A PTFE bellows seals the stem of an acid valve. The barrel surrounds it and joins the valve's body to its air cylinder. Heights are from the valve's mounting board.
- Body: top face at 79, with a recess 66 in diameter and 6 deep. Seal: O-ring 63 x 2.
- Bellows: 46 outside, folds from height 75 to 155, moving up to 5.5. Its rim above them is 65.8 in diameter, 6 thick, with an O-ring in its edge for a 66 mm bore.
- Cylinder: seats at 163, with a 65.8 mm spigot 2 long that backs the rim.
- Four M8 tie screws on an 80 mm square clamp the stack and leave a 105 mm circle free.
- Acid at 7 bar stands between bellows and barrel: hydrofluoric, hydrochloric or peroxide, 5 to 40 °C.
- 60 per year.

The barrel holds acid at 7 bar and also carries the clamping force of the tie screws. PTFE would creep under that, so I use PVDF, which resists the same chemicals and is stiffer. It is turned from both ends.

The outside is 76. Where the 66 mm recess for the bellows' rim leaves 5 mm of wall, the hoop stress is 0.7 x 66 / (2 x 5) = 4.6 MPa, which is low for PVDF. Lower down the bore is only 48, 1 mm clear of the folds all round. That keeps little acid in the valve and leaves a broad shoulder at 155 for the rim to sit on.

The upper recess is 8 deep: 6 for the rim and 2 for the cylinder's spigot. Its 1 mm lead-in eases the O-ring in. The foot is 65.8 in diameter, carries the other O-ring in a groove 1.45 deep, whose floor lies 1.55 from the wall of the body's recess, and stops 0.2 short of the recess floor, so the barrel bears on the body's top face.

The model, in CadQuery:

```python
"""Transfer barrel."""

import cadquery as cq

GROOVE_W = 2.8
GROOVE_H = 1.55
PLAY = 0.2
TOP = 79
RIM = 66
BELLOWS_D, FOLDS, LEAF, GAP = 46, 16, 1.25, 1.5
RIM_T, RIM_LEAD_IN, CYLINDER_SPIGOT = 6, 1, 2  # O-rings round the rims of bellows and barrel seal in their bores, whatever the tie screws' preload
FOLD_W = 1
BELLOWS_ROOM = 2
BARREL_WALL = 5

rim_seat = TOP - RIM_T
piston_foot = rim_seat + BELLOWS_ROOM
fold_pitch = 2 * LEAF + GAP + FOLD_W
bellows_rim = piston_foot + FOLDS * fold_pitch
spigot_foot = bellows_rim + RIM_T
barrel_top = spigot_foot + CYLINDER_SPIGOT


def groove(d, z, depth=GROOVE_H):
    """O-ring groove in a shaft; d is the diameter that the ring seals on."""
    return (
        cq.Workplane("XY", origin=(0, 0, z - GROOVE_W / 2))
        .circle(d / 2)
        .circle(d / 2 - depth)
        .extrude(GROOVE_W)
    )


# houses the bellows, between body and cylinder
barrel = (
    cq.Workplane("XY", origin=(0, 0, TOP))
    .circle(RIM / 2 + BARREL_WALL)
    .extrude(barrel_top - TOP)
    .union(
        cq.Workplane("XY", origin=(0, 0, rim_seat + PLAY))
        .circle((RIM - PLAY) / 2)
        .extrude(TOP - rim_seat - PLAY)
    )
    .faces("<Z or >Z")
    .edges()
    .chamfer(0.5)
)
barrel = (
    barrel.faces(">Z")
    .workplane(origin=(0, 0, barrel_top))
    .hole(RIM, barrel_top - bellows_rim)
    .faces(">Z")
    .edges(cq.selectors.RadiusNthSelector(0))
    .chamfer(RIM_LEAD_IN)
)
barrel = (
    barrel.faces(">Z")
    .workplane(origin=(0, 0, barrel_top))
    .hole(BELLOWS_D + BELLOWS_ROOM)
    .cut(groove(RIM, TOP - RIM_T / 2))
)

result = barrel
```
